The small front door of a lab instrument, about 213 mm wide and 232 at its top edge, turns down by 90° when a tray pushes it open, and this bracket joins the door to its two hinge arms and a safety magnet. Measured from the hinge axis at mid-width: the door's four bosses, with M3 inserts, end 1 mm in front of the axis at x ±62, heights 18 and 39. The arms' outer faces are at x ±95.3, with M3 threads 8.5 mm behind and 16 above the axis, and 10 behind and 25.5 above; the arms end at height 31. The magnet, 13 mm deep, sits behind with M4 screws at x ±11, height 29. Two springs close the door: their legs press back on the bracket at x ±71, 1 mm in front of the axis and 12 above it. The door must be adjustable by 0.8 mm each way, the tray pushes with up to 31 N and passes 20 mm above the axis when the door is open, and 200 sets are built a year.

The force is small, so the bracket is a folded 1.5 mm steel sheet: a web behind the door and an ear at each end that lies on the outside of an arm. The web runs from 12 to 51 mm above the axis, which covers both rows of bosses, backs the magnet and gives the springs' legs its lower edge to press on. Above the arms it narrows to about 169 mm, and the ears end level with the arms.

The door's holes are 4.6 mm for M3 screws, which gives the 0.8 mm of setting each way; washers cover them. The ears have normal 3.4 mm clearance holes for the arms' M3 screws, since only the door needs adjusting. The magnet's nuts are clinched into the web, because its front is hidden by the door.

With the door open, the web lies flat near the axis and the magnet rises about 13.5 mm, which leaves 6.5 mm under the tray. The sheet is laser-cut, bent, tumbled and zinc-plated.

The part in OpenSCAD (millimetres):

```openscad
// Door bracket. Its origin is on the hinge's axis. Its web carries the door switch's magnet.

$fn = 96;
eps = 0.01;

SHEET = 1.5;
DOOR_SETTING = 0.8;  // the door slides so far each way on its bracket, and is set to even gaps with the covers on
DOOR_BOSSES = [for (x = [-62, 62], z = [114, 135]) [x, z]];
DOOR_BOSS_Y = -290;
RAIL_X = 80;
BEAM_T = 16;
HINGE_Y = -289;
HINGE_Z = 96;
CAM_X = RAIL_X + BEAM_T / 2 + 0.3;
CAM_T = 7;
CAM_NOSE = [16.6, 28];
CAM_R = 3;
CAM_HEEL = 12;
CAM_SCREWS = [[8.5, 16], [10, 25.5]];
DOOR_WEB = [12, 51];  // above the hinge
DOOR_SWITCH_SCREW = [11, 19];
DOOR_SWITCH_Z = 150;
DOOR_SWITCH_GAP = 6;  // the switch looks down on the magnet, from above the doorway
CLEAR_3 = 3.4;
CLINCH_4 = 5.4;  // hole
MAGNET_Z = DOOR_SWITCH_Z - DOOR_SWITCH_GAP;
MAGNET_SCREWS = [for (s = [-1, 1]) [s * DOOR_SWITCH_SCREW[0], MAGNET_Z - DOOR_SWITCH_SCREW[1]]];

// the middle of the sheet, in the ears and in the web
x = CAM_X + CAM_T + SHEET / 2;
y = DOOR_BOSS_Y - HINGE_Y + SHEET / 2;

// A hole through the sheet, along z and centred on it.
module bore(d) {
    cylinder(d = d, h = SHEET + 2 * eps, center = true);
}

// A rectangle from bottom to top, with its two bottom corners rounded.
module cup(half_width, bottom, top, r) {
    hull() {
        for (s = [-1, 1])
            translate([s * (half_width - r), bottom + r])
                circle(r);
        translate([-half_width, top - 1])
            square([2 * half_width, 1]);
    }
}

// The section of the bent strip: the web and an ear at each end.
module bent(end, sheet) {
    difference() {
        cup(x + sheet / 2, y - sheet / 2, end, 2 * sheet);
        cup(x - sheet / 2, y + sheet / 2, end + 1, sheet);
    }
}

difference() {
    union() {
        // the ears end level with the hinge arms
        translate([0, 0, DOOR_WEB[0]])
            linear_extrude(CAM_NOSE[1] + CAM_R - DOOR_WEB[0])
                bent(CAM_HEEL + 2, SHEET);
        translate([-(CAM_X - 4), y - SHEET / 2, DOOR_WEB[0]])
            cube([2 * (CAM_X - 4), SHEET, DOOR_WEB[1] - DOOR_WEB[0]]);
    }
    for (p = DOOR_BOSSES)
        translate([p[0], y, p[1] - HINGE_Z])
            rotate([90, 0, 0])
                bore(3 + 2 * DOOR_SETTING);
    for (p = MAGNET_SCREWS)
        translate([p[0], y, p[1] - HINGE_Z])
            rotate([90, 0, 0])
                bore(CLINCH_4);
    for (s = [-1, 1], p = CAM_SCREWS)
        translate([s * x, p[0], p[1]])
            rotate([0, 90, 0])
                bore(CLEAR_3);
}
```
